The body of a cargo drone is two flat plates, one above the other. Near the nose and tail, where no arm ties them together, something has to keep them apart.

- Hold the plates' facing sides 54 mm apart.
- Each plate is 2 mm thick, with a 3.4 mm hole on the part's axis.
- The upper plate carries 5 kg of batteries. At a 2 g landing that is 100 N; assume that one part takes it all, pushing or pulling.
- The upper plate comes off for service while the part stays on the lower one.
- A lamp and wiring are close by: stay within 5 mm of the axis.
- Used outdoors in dry weather.
- 400 a year, four to an aircraft.

This is a spacer that must also pull, and each plate has to come off separately. So it is a plain round post with its own thread at each end.

I turn it from 6 mm bar of 6061, which needs no cut along its length: only facing, a 0.3 mm chamfer and tapping. The faced length of 54 mm sets the gap.

The 3.4 mm holes call for M3. An 8 mm screw through a 2 mm plate enters 6 mm, twice its diameter, and the thread is 8 mm deep, so the screw never bottoms. About 35 mm in the middle stays solid.

At the threaded ends the section is about π/4 x (6² - 3²) = 21 mm², so 100 N gives 5 MPa. A thicker post would only add mass. At 3 mm radius it uses three fifths of the room allowed.

CAD program (CadQuery, mm):

```python
"""Post."""

import cadquery as cq

PITCH = {2: 0.4, 2.5: 0.45, 3: 0.5, 4: 0.7, 6: 0.75, 6.35: 0.706, 8: 1.25, 12: 1}
HALF_GAP = 27
POST_D = 6
POST_THREAD = 8


def tap(body, d, depth, *faces):
    """Blind threads, drilled three pitches deeper."""
    for face in faces:
        body = (
            body.faces(face)
            .workplane(origin=(0, 0, 0))
            .hole(d, depth)
            .faces(face)
            .workplane(origin=(0, 0, 0))
            .hole(d - PITCH[d], depth + 3 * PITCH[d])
        )
    return body


height = 2 * HALF_GAP

post = cq.Workplane("XY").circle(POST_D / 2).extrude(height).faces("|Z").edges().chamfer(0.3)
post = tap(post, 3, POST_THREAD, ">Z", "<Z")

result = post
```
